A food robot's swinging arm is a stainless tube, 50 mm outside and 44 mm inside, and its outer end must be closed for good against water. A cross bar of 18 mm diameter runs through the tube, with its axis 16 mm from the open end, so 7 mm is free inside. The arm moves fast above open food and is hosed every day: the end may have no gap, thread or sharp edge, and should add little mass. It carries nothing but its own inertia. With three arms on a robot and 40 robots a year, 120 are needed.

Mass at the tip of a fast arm counts, so this is only a thin disc with a short spigot, turned from stainless 304 and polished. The same steel as the tube lets one seam close the joint, ground flush afterwards.

The spigot is 43.8 mm in diameter and 2 mm long. It drops into the 44 mm bore with 0.1 mm all round and centres the disc without a jig while it is welded. Of the 7 mm in front of the cross bar, 5 mm stay free.

The disc has the tube's 50 mm, so nothing stands proud. It is 2.5 mm thick, near the tube's 3 mm wall, and its outer edge has a 1.5 mm radius for brushes and hands. That leaves 1 mm of straight rim beside the seam.

The part in CadQuery (millimetres):

```python
"""Arm end."""

import cadquery as cq

ARM_D = 50
ARM_WALL = 3
ARM_END_SPIGOT = 2

spigot = ARM_D / 2 - ARM_WALL - 0.1

result = (
    cq.Workplane("XY")
    .circle(ARM_D / 2)
    .extrude(2.5)
    .faces(">Z")
    .edges()
    .fillet(1.5)
    .union(cq.Workplane("XY").circle(spigot).extrude(-ARM_END_SPIGOT))
)
```
